- Guides the main spring of an over-centre switch, and passes its thrust to a crank pin.
- Datum: the crank pin's axis. The pin has a shoulder 8 mm in diameter and 3.3 mm long, under a 13 mm head. The cam that carries it reaches 11.5 mm past the pin, in the plane of the spring.
- Spring: 22 mm outside, 14.8 mm inside, 88 mm free, 27.5 N/mm. It must press with 112 N at OFF.
- Its far end bears on a rocking seat 3 mm thick, with a notch 13.6 mm wide for the rod. The seat's face is 96.9 mm from the pin at OFF, and 80 mm at dead centre, where the force is 577 N.
- The rod slides in the notch and must never leave it. It swings about 35 degrees.
- For assembly, the spring must be held short on the rod until the seat takes over.
- 10,000 operations indoors; 2,000 a year.

A flat rod is enough: the spring needs guiding inside and one shoulder to push on, and both can be cut from 3 mm plate in one outline.

- **Shoulder 13 mm from the pin.** For 112 N the spring must be 88 - 112 / 27.5 = 83.9 mm long, and 96.9 - 83.9 = 13. That also clears the cam's end by 1.5 mm.
- **Head, 22 mm wide.** It supports the full width of the spring's wire on both sides: 577 / (2 x 3.6 x 3) = 27 MPa.
- **Blade, 13 mm wide.** Its diagonal of 13.3 mm passes inside the 14.8 mm coil, and it slides in the notch with 0.3 mm on each side.
- **108 mm long.** At OFF, where it reaches least, it still stands 8 mm beyond the seat.
- **3.2 mm hole at 94.4 mm.** A pin here holds the spring short. It lies 2.5 mm before the seat, so the rod goes in freely; the pin is then drawn, and the spring moves out onto the seat.

S355 is laser cut, tumbled to smooth the sliding edges, and zinc plated.

CAD program (build123d, mm):

```python
"""Guide rod."""

from math import cos, radians, sin
from build123d import *

PLATE = 3
PLAY = 0.3
PIVOT = (100, 211)
DEAD_CENTRE = 51
CRANK_R = 34
SEAT_DROP = 100
SEAT_TAB = 14
ROD_L = 108
ROD_W = 13
ROD_SHOULDER = 13
RIVET_SHOULDER = (8, 3.3)
PIVOT_HOLE = RIVET_SHOULDER[0] + PLAY


def polar(r, angle, about=(0, 0)):
    return about[0] + r * cos(radians(angle)), about[1] + r * sin(radians(angle))


CRANK_PIN = polar(CRANK_R, 270 + DEAD_CENTRE, PIVOT)
SEAT_PIVOT = (PIVOT[0], PIVOT[1] - SEAT_DROP)
ROD = Vector(SEAT_PIVOT) - Vector(CRANK_PIN)

with BuildPart() as rod:
    with BuildSketch():
        with Locations((ROD_SHOULDER, 0)):
            Rectangle(ROD_SHOULDER + 10, 22, align=(Align.MAX, Align.CENTER))
        fillet(vertices().group_by(Axis.X)[0], 10)
        Rectangle(ROD_L, ROD_W, align=(Align.MIN, Align.CENTER))
        fillet(vertices().group_by(Axis.X)[-1], 3)
        Circle(PIVOT_HOLE / 2, mode=Mode.SUBTRACT)
        with Locations((ROD.length + SEAT_TAB - 2.5, 0)):
            Circle(1.6, mode=Mode.SUBTRACT)  # a pin here keeps the spring short while the crank is fitted or taken out
    extrude(amount=PLATE)

result = rod.part
```
